In a flooded thruster motor, this part carries the two shaft bushes and the stator, and is fixed in a nylon hub. Datum: the hub's rear face, forward positive, in mm.
- Hub: a 12.2 hole from 0 to 10, then a room filled with poured resin to 23, then a ring with a 12 bore to 26.
- Stator: 10 bore, 23 long, from -2 to -25. Its torque reaction is 0.6 N m at most.
- Bushes: 7 across with 11 mm flanges 1 thick, whose outer faces lie at -28 and 27.
- Thrust: 51 N forward on the rear flange, 40 N rearward on the front one.
- The bushes must stay in line.
- Bushes and stator are fitted before it enters the hub from behind.
- Fresh and salt water; 160 a year.

Two bushes with 45 mm between them stay in line if one bore holds both, so this is a turned tube with a 7 mm bore right through. Aluminium 6061 is light and turns well. Bare, it pits in salt water, and the walls are thin, so the tube is anodised, 20 µm thick, after turning. The sizes here are those over the coat, which closes the bore by about 0.02.

The 15 mm shoulder, 2 thick, stops on the hub's rear face. The larger thrust, 51 N, presses it there: on 60 mm² that is 0.85 MPa on the nylon. The 40 N astern tries to pull the tube out. For that the stem, 11.95 across, has a 10 mm waist 12 long, which the resin fills. The waist's step of 34 mm² takes 1.2 MPa, even without help from the bond.

The stator's 0.6 N m also passes through the waist into the resin. On a smooth waist only the bond, at 0.32 MPa, would keep the tube from turning. So the waist has a straight knurl of 0.8 pitch, 10 long and 10 across its crests, rolled before the bore is drilled so that the thin wall does not give. Its 39 grooves are 0.3 deep and leave 1.2 of wall. Their flanks, 117 mm² in all, take 1.1 MPa from the torque, even without help from the bond.

Behind the shoulder a 9.95 seat takes the stator, with room for adhesive. Over 23 mm, 0.6 N m shears the bond with 0.17 MPa. The wall under the stator is 1.5. Chamfers at both ends lead the bushes in.

The part in CadQuery (millimetres):

```python
"""Bearing tube, anodised after turning; its sizes are those over the coat."""

import cadquery as cq

HUB_TOP = 15
HUB_END = -8
RING_T = 3
RING_TOP = HUB_TOP + RING_T
BUSH_D = 7
STEM_D, SEAT_D, STEM_END, STEM_SHOULDER = 12, 9.95, -35, 15
STEM_FIT, WAIST_D, WAIST = STEM_D - 0.05, 10, (2, 14)       # the resin fills the waist, and keys into its knurl
KNURLS, KNURL_DEPTH, KNURL_L = 39, 0.3, 10                  # straight, 0.8 pitch; rolled before the bore is drilled
STATOR_TOP = -10


BEARING_TUBE = [(BUSH_D / 2 + 0.3, RING_TOP), (STEM_FIT / 2 - 0.3, RING_TOP), (STEM_FIT / 2, RING_TOP - 0.3),
                (STEM_FIT / 2, WAIST[1]), (WAIST_D / 2, WAIST[1]), (WAIST_D / 2, WAIST[0]), (STEM_FIT / 2, WAIST[0]),
                (STEM_FIT / 2, HUB_END), (STEM_SHOULDER / 2, HUB_END), (STEM_SHOULDER / 2, STATOR_TOP),
                (SEAT_D / 2, STATOR_TOP), (SEAT_D / 2, STEM_END + 0.3), (SEAT_D / 2 - 0.3, STEM_END),
                (BUSH_D / 2 + 0.3, STEM_END), (BUSH_D / 2, STEM_END + 0.3), (BUSH_D / 2, RING_TOP - 0.3)]


def make_bearing_tube():
    """Takes its bushes and the stator on the bench, and goes into the hub from behind, up to its shoulder. z runs forward; the hub's rear face lies at z = -8."""
    tube = cq.Workplane("XZ").polyline(BEARING_TUBE).close().revolve(360, (0, 0, 0), (0, 1, 0))
    grooves = (                                             # the knurl's grooves, 90 degrees wide
        cq.Workplane("XY")
        .workplane(offset=sum(WAIST) / 2)
        .polarArray(WAIST_D / 2, 0, 360, KNURLS)
        .polygon(4, 2 * KNURL_DEPTH)
        .extrude(KNURL_L / 2, both=True)
    )
    return tube.cut(grooves)


result = make_bearing_tube()
```
